Two tubes of an underwater vehicle's hull meet face to face. Design the ring inside that joint: it aligns them, keeps the sea out and supports their thin ends. One failed seal must not flood the hull.

Take the seam as datum. Each aluminium tube is 360 mm outside and has a 340 H8 counterbore, 46 mm deep, opening to 342.4 mm over its last 4.5 mm. The tubes' faces must touch. A plastic disc, 298.4 mm across and 19 mm thick, slides through the ring and comes to rest at the seam.

A leak probe, 14 mm across and 6 mm thick, goes on the forward end, 158 mm below the axis, with an M4 × 12 screw. When one tube has been drawn off, crews must be able to lever the ring out of the other.

Outside pressure is 3.0 MPa. Four rings a year.

The tubes' faces can touch only if the ring never bottoms. It is therefore 91 mm long in 92 mm of counterbore.

I turn it from thick 6061-T6 tube, one end in each chucking, to 339.9 mm outside and 300 mm inside. The disc then has 0.8 mm of room all round. At 3.0 MPa a bare 10 mm tube end would shrink by 3.0 × 175² / (69,000 × 10) = 0.13 mm on the radius. The nominal gap is 0.05 mm, so the tube closes onto the ring and is held by it.

Each half has two O-ring grooves, which gives a second barrier. They are 7.1 mm wide and 4.3 mm below the counterbore, and squeeze 5.33 mm cord by 19%. Under them 15.7 mm of metal remains.

A groove round the waist, 9 mm wide and about 4 mm deep, takes the levers. The bore's ends are chamfered to lead the disc in. The probe has a blind M4 thread, 10 mm deep.

CAD program (CadQuery, mm):

```python
"""Middle ring."""

import cadquery as cq

PITCH = 0.7  # M4
TAP_DRILL = 3.3
DRILL_POINT = 0.3  # length of a 118 degree point, in diameters

SEAT_R, SEAT_DEPTH = 170, 46  # H8 seat of each hull joint
SPIGOT_R, SPIGOT = SEAT_R - 0.05, 45  # f7
RING_BORE_R = 150  # the chassis slides through this
GROOVE_DEPTH, GROOVE_WIDTH, GROOVES = 4.3, 7.1, (11, 26)
BILGE_PROBE_Y = -158


def spigot(shoulder, way):
    """A sealing spigot with its two grooves, from the shoulder to the lead-in."""
    floor, points = SEAT_R - GROOVE_DEPTH, [(SPIGOT_R, 0)]
    for z in GROOVES:
        points += [(SPIGOT_R, z), (floor, z), (floor, z + GROOVE_WIDTH), (SPIGOT_R, z + GROOVE_WIDTH)]
    return [(r, shoulder + way * z) for r, z in points + [(SPIGOT_R, SPIGOT - 3), (SPIGOT_R - 0.8, SPIGOT)]]


def probe_seat(place):
    """A blind M4 thread, 10 deep, running along +Z from its place."""
    d, depth = 4, 10
    drill_depth = depth + 3 * PITCH
    return (
        cq.Workplane("XZ", origin=place)
        .polyline([
            (0, 0),
            (d / 2, 0),
            (d / 2, depth),
            (TAP_DRILL / 2, depth),
            (TAP_DRILL / 2, drill_depth),
            (0, drill_depth + DRILL_POINT * TAP_DRILL),
        ])
        .close()
        .revolve(360, (0, 0, 0), (0, 1, 0))
    )


def ring_bore(front, back):
    return [(RING_BORE_R + 2, back), (RING_BORE_R, back - 4), (RING_BORE_R, front + 4), (RING_BORE_R + 2, front)]


MIDDLE_LAND = SEAT_DEPTH - SPIGOT - 0.5
WAIST_R, WAIST_WIDTH = 166, 9
WAIST = [(SPIGOT_R, -WAIST_WIDTH / 2), (WAIST_R, -WAIST_WIDTH / 2), (WAIST_R, WAIST_WIDTH / 2), (SPIGOT_R, WAIST_WIDTH / 2)]
MIDDLE_RING_SECTION = [*spigot(-MIDDLE_LAND, -1)[:0:-1], *WAIST, *spigot(MIDDLE_LAND, 1)[1:], *ring_bore(-MIDDLE_LAND - SPIGOT, MIDDLE_LAND + SPIGOT)]
MIDDLE_RING_PROBE = (0, BILGE_PROBE_Y, -MIDDLE_LAND - SPIGOT)


def make_middle_ring():
    return (
        cq.Workplane("XZ")
        .polyline(MIDDLE_RING_SECTION)
        .close()
        .revolve(360, (0, 0, 0), (0, 1, 0))
        .cut(probe_seat(MIDDLE_RING_PROBE))
    )


result = make_middle_ring()
```
